- Carries cameras and other survey payloads in the belly of a drone.
- Datum: centre of the bay; x forward, y sideways.
- Room: an opening of 438 x 124 mm, through which plate and payload pass.
- Below: six rubber dampers, 12 mm across and 15 high, tapped M3, at x −208, 0 and 208, y ±44.
- Camera: centred at x 142. Four M4 screws on 108 x 50 mm; its lens housing, 62 mm across at the mounting face and 44 mm from 2 mm below it, reaches 12 mm below that face.
- Other payloads, up to 6.6 kg in all, need M4 threads spread over the length.
- Load: 65 N at rest, 195 N at 3 g, up to 1,300 N in a 20 g landing.
- Mass counts against flight time.
- Yearly need: 150.

Payloads are changed often, so the threads should be in metal. I laser-cut 3 mm 6061-T6 plate and tap it M4, which gives about four turns.

The plate is 430 x 116 mm, which leaves 4 mm all round in the opening. Four windows, 92 mm wide, leave side rails of 12 mm and cross bars of 14 mm, or 26 mm at the front end. They bring the mass from about 400 g to 145 g, and the front one lets the lens through. Four threads fit the camera, and ten more lie along the edges, at the bars.

A spread load of 6.6 kg at 3 g puts about 57 MPa into the rails beside the middle dampers. At 20 g it would be about 380 MPa, past the yield of 276 MPa. Heavy payloads therefore need a stiff base of their own that bridges the damper lines; the light camera does not.

The part in build123d (millimetres):

```python
"""Payload plate. Stands on six dampers, which its load only presses.

The bay's centre lies at x = -119, y = 0, and the plate's underside at z = 0.
"""

from build123d import *

CLEAR = {2.2: 2.5, 2.9: 3.2, 3: 3.4, 4: 4.5, 5: 5.5, 6: 6.6}  # clearance holes
CAMERA_X = 23
PAYLOAD_X = -119
PAYLOAD_PLATE = (430, 116, 3)
PAYLOAD_DAMPERS = (416, 88)
CAMERA_SCREWS = (108, 50)


def corners(size, middle=(0, 0)):
    return [(middle[0] + i * size[0] / 2, middle[1] + j * size[1] / 2) for i in (-1, 1) for j in (-1, 1)]


def outline(points, radius=0):
    """A flat face through corner points, with its corners rounded."""
    face = Face(Wire.make_polygon([Vector(p) for p in points]))
    face = face if face.normal_at().Z > 0 else -face
    return face.fillet_2d(radius, face.vertices()) if radius else face


def panel(size, middle=(0, 0), radius=0):
    a, b, c, d = corners(size, middle)
    return outline([a, c, d, b], radius)


DAMPER_SCREWS = [(PAYLOAD_X + k * PAYLOAD_DAMPERS[0] / 2, s * PAYLOAD_DAMPERS[1] / 2) for k in (-1, 0, 1) for s in (1, -1)]
PAYLOAD_BARS = [PAYLOAD_X + k * PAYLOAD_DAMPERS[0] / 4 for k in (-2, -1, 0)] + [CAMERA_X - CAMERA_SCREWS[0] / 2, CAMERA_X + CAMERA_SCREWS[0] / 2]
PAYLOAD_SCREWS = corners(CAMERA_SCREWS, (CAMERA_X, 0)) + [(x, s * (PAYLOAD_PLATE[1] / 2 - 6)) for x in PAYLOAD_BARS for s in (1, -1)]

with BuildPart() as plate:
    with BuildSketch():
        add(panel(PAYLOAD_PLATE[:2], (PAYLOAD_X, 0), 6))
        add([panel((b - a - 14, PAYLOAD_PLATE[1] - 24), ((a + b) / 2, 0), 8) for a, b in zip(PAYLOAD_BARS, PAYLOAD_BARS[1:])], mode=Mode.SUBTRACT)
        with Locations(*DAMPER_SCREWS):
            Circle(CLEAR[3] / 2, mode=Mode.SUBTRACT)
        with Locations(*PAYLOAD_SCREWS):
            Circle(2, mode=Mode.SUBTRACT)
    extrude(amount=PAYLOAD_PLATE[2])

result = plate.part
```
